A suction gripper's body, 320 x 260 mm, has open air channels on top that must be closed against a 2 mm foam gasket at 0.6 bar of vacuum. From its centre, M5 threads lie at x ±34 and ±102, y ±118, and at x ±102, y ±40. Above sits a tool flange with a 40 mm centring ring that projects 4 mm, a 6 mm dowel at x 31.5, and four M6 threads on a 63 mm circle, at 45° to the x and y axes; its screws come from below. An ejector draws air at x −119, y 0, and is held at y −82 and 28. G1/8 fittings go at (136, −66) and (−68, 66), an M12 sensor passes at (102, 75), and M5 box screws pass at (−25, −82) and (95, −82). The lid hangs on a moving arm; 60 a year.

The lid seals, centres the tool flange and carries the air fittings, and it should be light. I mill it from 6061-T6 plate, 8 mm thick, to the body's outline.

The thickness comes from the threads and the pilot. Eight millimetres take the whole 7 mm thread of the G1/8 fittings, more than seven turns, and ten turns of the ejector's M4 screws. The 40 mm pilot is 4 mm deep and leaves 4 mm of floor. The dowel hole is 5 mm deep and doesn't break through.

Twelve countersunk M5 screws press the lid on the gasket and leave the top flat. The four tool screws pass through 6.6 mm holes from below, so the lid is clamped between body and flange, and the carton's weight doesn't pull on the M5 screws. A 14 mm port leads to the ejector. Ports and screw holes are made in one jig, so they match the body.

The model, in FreeCAD:

```python
"""Gripper lid."""

import math
import FreeCAD as App
import Part
from FreeCAD import Vector

CLEAR = {3: 3.4, 4: 4.5, 5: 5.5, 6: 6.6, 8: 9, 10: 11, 12: 13.5, 16: 17.5, 20: 22}
COUNTERSUNK = 2.24  # ISO 10642 head, in diameters
G_EIGHTH = (9.73, 0.907)
SENSOR_THREAD = (12, 1)


def circle_of(diameter, count, first=0.0, centre=(0, 0)):
    turns = [math.radians(first + 360 * k / count) for k in range(count)]
    return [(centre[0] + diameter / 2 * math.cos(a), centre[1] + diameter / 2 * math.sin(a)) for a in turns]


def grid(xs, ys):
    return [(x, y) for x in xs for y in ys]


def both(value, about=0):
    return (about - value, about + value)


TOOL_PILOT = 40
TOOL_BOLTS = circle_of(63, 4, 45)
TOOL_DOWEL = (31.5, 0)
GRIP_L = 320
GRIP_W = 260
GRIP_LID_T = 8
CARTON_SENSOR = (102, 75)
PORT_D = 14
GRIP_SCREWS = grid((-102, -34, 34, 102), both(118)) + grid(both(102), both(40))
EJECTOR_X = -119
EJECTOR_SCREWS = (-82, 28)
BLOW_PORT = (136, -66)
SWITCH_PORT = (-68, 66)
BOX_AT = (35, -82)
BOX_FEET = both(60)


def moved(points, x=0, y=0):
    return [(p[0] + x, p[1] + y) for p in points]


def drilled(points, z, d, depth, countersink=None, point=False):
    """Holes down from the surface at z, with a countersink or the drill's point."""
    tools = []
    for x, y in points:
        sink = (countersink - d) / 2 if countersink else 0
        tool = Part.makeCylinder(d / 2, depth - sink, Vector(x, y, z - depth))
        if countersink:
            tool = tool.fuse(Part.makeCone(d / 2, countersink / 2, sink, Vector(x, y, z - sink)))
        if point:
            tool = tool.fuse(Part.makeCone(0, d / 2, 0.3 * d, Vector(x, y, z - depth - 0.3 * d)))
        tools.append(tool)
    return tools


def holes(points, d):
    """Through holes along z in the lid."""
    return [Part.makeCylinder(d / 2, GRIP_LID_T + 2, Vector(x, y, -1)) for x, y in points]


BOX_BOLTS = moved(grid(BOX_FEET, (0,)), *BOX_AT)
EJECTOR_BOLTS = grid((EJECTOR_X,), EJECTOR_SCREWS)
PORTS = [(EJECTOR_X, 0), BLOW_PORT, SWITCH_PORT]


def gripper_blank(t):
    blank = Part.makeBox(GRIP_L, GRIP_W, t, Vector(-GRIP_L / 2, -GRIP_W / 2, 0))
    corners = [e for e in blank.Edges if e.BoundBox.ZLength > t / 2]
    return blank.makeFillet(10, corners)


t = GRIP_LID_T
lid = gripper_blank(t)
cuts = drilled([(0, 0)], t, TOOL_PILOT, 4)
cuts += drilled([TOOL_DOWEL], t, 6, 5, point=True)
cuts += drilled(GRIP_SCREWS, t, CLEAR[5], t, countersink=5 * COUNTERSUNK)
cuts += holes(TOOL_BOLTS, CLEAR[6])
cuts += holes(BOX_BOLTS, CLEAR[5])
cuts += holes([CARTON_SENSOR], CLEAR[SENSOR_THREAD[0]])
cuts += holes(EJECTOR_BOLTS, 4)
cuts += holes(PORTS[:1], PORT_D)
cuts += holes(PORTS[1:], G_EIGHTH[0])

result = lid.cut(cuts).removeSplitter()
Part.show(result)
```
